- Gives wet fingers a hold on a swivelling garden-hose nut.
- The nut is brass, knurled outside, 31 mm across and 16.6 mm long. The hose enters at its front end.
- The grip must turn with the nut and never slip off it.
- It must not stand proud of the nut's front, where the hose coupling closes up, nor of its back, where a bead on the inlet tube runs close.
- Turned by hand only, without tools.
- Lies near the ground in sun, water and mud, and is knocked when the stand is set down.
- 50,000 a year.

Polypropylene stands water and knocks, costs little and needs no great strength here. It must be a black, UV-stabilised grade, as plain polypropylene turns brittle in the sun. Moulding it straight on the nut fills the knurl, which then carries the turning force without glue or a press fit.

The ring covers the nut's full 16.6 mm and ends flush at both faces. It is 38 mm across at the front, a comfortable size for thumb and fingers, with a wall of 3.5 mm. Toward the back it tapers to 37.5 mm, which is the draft that lets it leave a mould parted at the front edge.

The front edge is rounded by 0.8 mm. The back edge has a 1.8 mm bevel, so no sharp corner meets the hand or the ground. A smooth ring misses the first need: with wet fingers (friction about 0.2) a 40 N pinch turns it with only 0.2 × 40 N × 0.038 m = 0.3 Nm, where a hose washer wants about 1 Nm. So the ring has 16 lengthwise flutes, just over 4 mm wide and 1.2 mm deep, from behind the front rounding out through the back bevel. Their sides rise to about 53° at the edges, steeper than in a wider flute of that depth. There a wet finger can push sideways with tan(53° + 11°) = 2.1 times the force it presses with, the 11° being the friction. With a quarter of the pinch on these edges the ring turns with (2.1 × 10 N + 0.2 × 30 N) × 0.038 m = 1.0 Nm. The flutes follow the taper and widen slightly toward the back, so that they leave the mould, and the wall under them stays at least 2 mm.

The part in OpenSCAD (millimetres):

```openscad
// Nut grip.

$fn = 96;

HOSE_L = 13;
NUT_D = 31;
NUT_BACK = 3.6;
GRIP_D = 38;
GRIP_EDGE = 0.8;
GRIP_BEVEL = 1.8;
// for wet fingers
FLUTES = 16;
FLUTE_R = 2.5;
FLUTE_DEPTH = 1.2;

// A closed profile of [radius, z], revolved about z
module turned(points) {
    rotate_extrude() polygon(points);
}

module grip() {
    back_r = GRIP_D / 2 - 0.25;
    lean = atan(0.25 / (HOSE_L + NUT_BACK));
    // Centre of the front rounding
    edge_r = GRIP_D / 2 - GRIP_EDGE * tan(lean) - GRIP_EDGE / cos(lean);
    edge_z = HOSE_L - GRIP_EDGE;
    steps = 12;

    turned(concat(
        [
            [NUT_D / 2, -NUT_BACK],
            [back_r - GRIP_BEVEL, -NUT_BACK],
            [back_r + GRIP_BEVEL * sin(lean), -NUT_BACK + GRIP_BEVEL * cos(lean)]
        ],
        [for (i = [0 : steps])
            let (a = -lean + i * (90 + lean) / steps)
            [edge_r + GRIP_EDGE * cos(a), edge_z + GRIP_EDGE * sin(a)]],
        [[NUT_D / 2, HOSE_L]]
    ));
}

// Each flute widens toward the back, to leave the mould, and runs out behind the front rounding
module flute() {
    translate([GRIP_D / 2 - FLUTE_DEPTH + FLUTE_R, 0, 0])
        turned([
            [0, -NUT_BACK],
            [FLUTE_R + 0.25, -NUT_BACK],
            [FLUTE_R, HOSE_L - FLUTE_R],
            [0, HOSE_L]
        ]);
}

difference() {
    grip();
    for (k = [0 : FLUTES - 1])
        rotate([0, 0, (k + 0.5) * 360 / FLUTES]) flute();
}
```
